A turbomolecular pump must move 50 L/s of nitrogen and compress it from 1e-6 to 1.5 mbar, with blades followed by a drag drum. This is its rotor, at 72,000 rpm, clockwise seen from the inlet, and up to 100 °C.

Heights are from the pump's inlet face.

- Shaft: 10 mm, with 0.026 to 0.040 mm of interference; head 14 x 3 mm, underside at 30 mm.
- Bore round the blades: 70 mm, from 9.3 to 64 mm.
- Stator discs, 0.5 mm thick and split into halves that go in from the sides, start at 28, 37.5, 44.5, 51.5 and 58.5 mm. Holes: 33.6 mm in the first two, 45.6 mm in the others. Vanes rise 2.3 and 1.9 mm toward the inlet.
- Outer drag stator: 60.6 mm bore, 64 to 94.5 mm.
- Inside the drum: a bearing nose, 28 mm across, from 56 mm; a drag stator, 55.6 mm, from 70 mm to the floor at 96 mm.
- Growth, float and run-out take up to 0.29 mm of radius at the drum. Of this, 0.095 mm is outward growth, which widens the gap inside the drum.
- It is balanced in two planes after mounting, before the stator discs go in.
- Yearly need: 1,500.

Speed decides the material. The drum's rim bears 2,810 × (7,540 × 0.03)² = 144 MPa, and the tightest shrink fit brings the hub bore to an estimated 310 MPa. That is above the yield of 6061, so the rotor is 7075-T6, turned and then milled on five axes.

Six rows of 24 blades go from 40° at the inlet, to capture gas, to 18° at the end, to compress it. The first row's 34 mm root leaves 28 cm² open. Roots grow to 53 mm as the blades flatten, which keeps at least 1.5 mm between blades for the cutter. An 18° row on a 34 mm root would leave π × 34 / 24 × sin 18° - 0.6 = 0.8 mm.

The drum is 60 mm outside with a 2 mm wall, 0.3 mm from the outer stator. A 32 mm hollow lets the bearing nose reach up inside the rotor, which shortens the overhang.

Eight M3 holes in the inlet face and eight round the hub behind the fourth row take balance screws.

The part in CadQuery (millimetres):

```python
"""Rotor. z = 0 is its own inlet face, 18 mm above the pump's inlet face; +z points away from the inlet."""

from itertools import accumulate
from math import radians, sin
import cadquery as cq

EDGE = 0.3
STACK_Z = 28
DISC_T = 0.5
STEEP = {"hub": 32, "angle": 25, "pitch": 9.5}  # rotor hub that it rings, vane angle, distance from the disc before
FLAT = {"hub": 44, "angle": 20, "pitch": 7}
STAGES = [STEEP, STEEP, FLAT, FLAT, FLAT]
DISC_Z = list(accumulate([stage["pitch"] for stage in STAGES[1:]], initial=STACK_Z))
ROTOR_Z, ROTOR_D, ROTOR_L = 18, 69, 76.5
BLADES, ROW_GAP = 24, 1
ROWS = [(6, 40, 34, 0.8), (4, 25, 40, 0.6), (2.5, 20, 48, 0.6), *3 * [(2.5, 18, 53, 0.6)]]
ROW_Z = [0] + [z + DISC_T + ROW_GAP - ROTOR_Z for z in DISC_Z]
DRUM_D, DRUM_BORE, DRUM_START, DRUM_FLOOR = 60, 56, 47, 50
HUB_BORE, HUB_START, HUB_END, HUB_MOUTH = 10, 12, 36, 1
WELL_D, BELL_D = 20, 32
BALANCE_CIRCLE, BALANCE_GAP, BALANCE_HOLES, BALANCE_TAP = 26, 3, 8, (3, 5, 6.5)
PITCH = {3: 0.5, 4: 0.7}


def boss(d, z0, z1):
    """A cylinder on the z axis, between two heights."""
    return cq.Workplane("XY", origin=(0, 0, z0)).circle(d / 2).extrude(z1 - z0)


def tapped(thread, deep, drilled):
    """A blind tapped hole from z = 0."""
    return boss(thread, 0, -deep).union(boss(thread - PITCH[thread], 0, -drilled))


def row_gaps():
    """The groove behind each of the rotor's rows: hub diameter, from, to."""
    hubs = [stage["hub"] for stage in STAGES] + [ROWS[-1][2]]
    return [(hub, z + row[0], end) for hub, row, z, end in zip(hubs, ROWS, ROW_Z, [*ROW_Z[1:], DRUM_START])]


def balance_places():
    """Two rings of tapped holes that a key reaches on the mounted rotor, z outward: in the inlet face, and in the hub between two rows."""
    hub, start, end = row_gaps()[BALANCE_GAP]
    firsts = (
        cq.Location((BALANCE_CIRCLE / 2, 0, 0), (1, 0, 0), 180),
        cq.Location((hub / 2, 0, (start + end) / 2), (0, 1, 0), 90),
    )
    return [cq.Location((0, 0, 0), (0, 0, 1), 360 * k / BALANCE_HOLES) * first
            for first in firsts for k in range(BALANCE_HOLES)]


def make_blade(height, angle, root_d, thickness):
    """One rotor blade along +x, its leading edge toward +y and the inlet."""
    envelope = boss(ROTOR_D, 0, height).rotate((0, 0, 0), (0, 0, 1), 180)
    return (
        cq.Workplane("YZ", origin=(root_d / 2 - 1, 0, height / 2))
        .transformed(rotate=(0, 0, -angle))
        .rect(height / sin(radians(angle)), thickness)
        .extrude(ROTOR_D / 2)
        .intersect(envelope)
    )


rotor = boss(DRUM_D, DRUM_START, ROTOR_L)
for z, (height, _, root_d, _) in zip(ROW_Z, ROWS):
    rotor = rotor.union(boss(root_d, z, z + height))
for hub in row_gaps():
    rotor = rotor.union(boss(*hub))
rotor = (
    rotor
    .cut(boss(WELL_D, 0, HUB_START))
    .cut(boss(HUB_BORE, HUB_START, HUB_END))
    .cut(boss(BELL_D, HUB_END, ROTOR_L))
    .cut(boss(DRUM_BORE, DRUM_FLOOR, ROTOR_L))
)
rotor = rotor.faces(">Z").edges().chamfer(EDGE)
rotor = rotor.edges(cq.selectors.RadiusNthSelector(0)).edges("<Z").chamfer(HUB_MOUTH)
rotor = rotor.cut(cq.Workplane("XY").pushPoints(balance_places()).eachpoint(tapped(*BALANCE_TAP).val()))
for z, row in zip(ROW_Z, ROWS):
    blade = make_blade(*row).val()
    rotor = rotor.union(
        cq.Workplane("XY", origin=(0, 0, z)).polarArray(0, 0, 360, BLADES).eachpoint(blade, True)
    )

result = rotor
```
